If control fails, this part must stop a robot's upper arm at both ends of its 235° range, 1° late, against 395 N m.

It stands on the gear's fixed outer ring, 142 mm across; that face is z = 0, plus toward the arm. The ring's M5 bolts lie on a 132 mm circle at 15° and every 30° after. A 5 mm dowel at 0° on that circle stands 8 mm out.

The arm turns round the part with a groove from 57 to 73 mm radius, its floor at z = 21. A lug 12 mm thick interrupts the groove at 65 mm radius. At mid-range it is opposite the dowel.

A half-round urethane strip, 14 mm wide and 7 mm thick, is bonded to each end of the part from z = 6 to 20. For zero setting, a 5 mm gauge pin comes from the arm along the dowel's axis. 800 a year.

The range sets the arc. Half the lug and one buffer take 6 + 7 = 13 mm at 65 mm radius, or 11.5°. So each side spans 180 − 117.5 − 1 − 11.5 = 50° from the dowel.

The segment runs from 58 to 72 mm radius, 1 mm clear of the groove on both sides. It is 20 mm thick, which backs the whole buffer and leaves 1 mm to the groove's floor.

At full torque the lug pushes with 395 / 0.065 = 6.1 kN. Four of the gear's bolts, at ±15° and ±45°, pass through the block. Even without friction or dowel they average 6,100 / (4 × 14.2) = 107 MPa in shear. Their heads sink 5 mm, flush with the top.

The reamed dowel hole goes right through, so the gauge pin finds its upper 12 mm.

The outline is constant, so it is laser cut from C45 plate, then drilled, counterbored, reamed and blackened.

The part in CadQuery (millimetres):

```python
"""Shoulder stop."""

import math
import cadquery as cq

CLEAR = {3: 3.4, 4: 4.5, 5: 5.5, 6: 6.6}
HEAD = {3: 5.5, 4: 7, 5: 8.5, 6: 10, 8: 13}


def circle_of(count, d, first=0):
    return [(d / 2 * math.cos(a), d / 2 * math.sin(a)) for a in (math.radians(first + 360 * k / count) for k in range(count))]


outer, ring_circle, spline = 142, 132, 110
ring_screw, ring_screws, dowel = 5, 12, 5
STOP_THICK = 20
STOP_ROOM = 1
LUG = 12
OVERRUN = 1
SHOULDER_RANGE = (-100, 135)

ring_spots = circle_of(ring_screws, ring_circle, 180 / ring_screws)
dowel_spot = [(ring_circle / 2, 0)]
stop_circle = (spline + outer) / 2 + 4
stop_groove = (outer - spline) / 2
stop_wide = stop_groove - 2 * STOP_ROOM


def stop_angle(span):
    """Half of what the stop block spans."""
    return 180 - (span[1] - span[0]) / 2 - OVERRUN - math.degrees((LUG + stop_wide) / stop_circle)


def stop_bolts(span):
    return [(x, y) for x, y in ring_spots if abs(math.degrees(math.atan2(y, x))) < stop_angle(span)]


def stop_block(span):
    """A segment on the gear's outer ring, under its bolts; each end carries a buffer. The zero pin enters the top of the dowel's hole."""
    outside, inside = stop_circle + stop_wide, stop_circle - stop_wide
    (x1, y1), = circle_of(1, outside, stop_angle(span))
    (x0, y0), = circle_of(1, inside, stop_angle(span))
    return (
        cq.Workplane("XY")
        .moveTo(x0, -y0)
        .lineTo(x1, -y1)
        .threePointArc((outside / 2, 0), (x1, y1))
        .lineTo(x0, y0)
        .threePointArc((inside / 2, 0), (x0, -y0))
        .close()
        .extrude(STOP_THICK)
        .faces(">Z").workplane(origin=(0, 0, 0))
        .pushPoints(stop_bolts(span))
        .cboreHole(CLEAR[ring_screw], HEAD[ring_screw] + 0.5, ring_screw)
        .faces(">Z").workplane(origin=(0, 0, 0))
        .pushPoints(dowel_spot)
        .hole(dowel)
    )


result = stop_block(SHOULDER_RANGE)
```
